The body of our 33 kg drone has two upright side frames of 4 mm birch plywood. The sleeve of the wing joiner, 32.2 mm outside, passes square through a 32.4 mm hole in each. The hole sits so close to the frame's top edge that I don't trust the wood alone. Please design a reinforcement for both faces of each frame.

Measured from the sleeve's axis: the frame's top edge is 23 mm above, and a flat tray lies on it, so nothing may stand proud. A strap notch begins 59 mm behind, a cross-wall stands 56 mm ahead, and a window begins 47 mm below. In a 3.8 g pull-up the sleeve pushes upward with 520 N on each frame. It stays dry inside the body. We need 120 a year.

Above the hole only 23 − 16.2 = 6.8 mm of plywood is left, and that is where the sleeve pushes. More wood would have to be thick to help. Aluminium is about seven times as stiff as birch, so a 1 mm sheet on each face adds as much stiffness as 14 mm of plywood.

I laser-cut it flat from 5052 sheet, 76 × 56 mm, and bond it on. Its top edge is flush with the frame's, so the tray still lies flat. It reaches 38 mm ahead of and behind the axis and 33 mm below, which spreads the load into sound wood and stops 14 mm short of the window and 21 mm short of the strap notch. The 32.4 mm hole matches the frame's and leaves 0.1 mm of glue round the sleeve. Being stiffer, the two sheets take 14/18 of the push, 404 N, and bear 404/(32.2 × 2) = 6.3 MPa; the plywood bears the other 116 N at 116/(32.2 × 4) = 0.9 MPa. Both are low for their material. The corners have an 8 mm radius.

The model, in build123d:

```python
"""Frame doubler. The sleeve's axis lies at y = 700, z = 283; y runs aft and z up."""

from build123d import *

PLAY = 0.2  # on diameter: the joiner in its sleeve, and the sleeve in its hole
TRAY_Z = 306
FRAME_DOUBLER = (76, 56, 1)  # aluminium on both faces, round the main sleeve
JOINER_Z = 283
SLEEVE_WALL = 1
JOINERS = {"main": (700, 30, 2, 623), "rear": (805, 16, 1.5, 446)}  # y, diameter, wall, end of its sleeve
CUT = Mode.SUBTRACT


def around(middle, size):
    return middle - size / 2, middle + size / 2


def patch(us, vs, radius=0, mode=Mode.SUBTRACT):
    """A rectangle between limits, in the open sketch."""
    with Locations((sum(us) / 2, sum(vs) / 2)):
        size = abs(us[1] - us[0]), abs(vs[1] - vs[0])
        RectangleRounded(*size, radius, mode=mode) if radius else Rectangle(*size, mode=mode)


def holes(points, d):
    with Locations(*points):
        Circle(d / 2, mode=CUT)


def sleeve_d(joiner):
    return JOINERS[joiner][1] + PLAY + 2 * SLEEVE_WALL


y = JOINERS["main"][0]
with BuildPart() as doubler:
    with BuildSketch(Plane.YZ):
        patch(around(y, FRAME_DOUBLER[0]), (TRAY_Z - FRAME_DOUBLER[1], TRAY_Z), 8, Mode.ADD)
        holes([(y, JOINER_Z)], sleeve_d("main") + PLAY)
    extrude(amount=FRAME_DOUBLER[2])

result = doubler.part
```
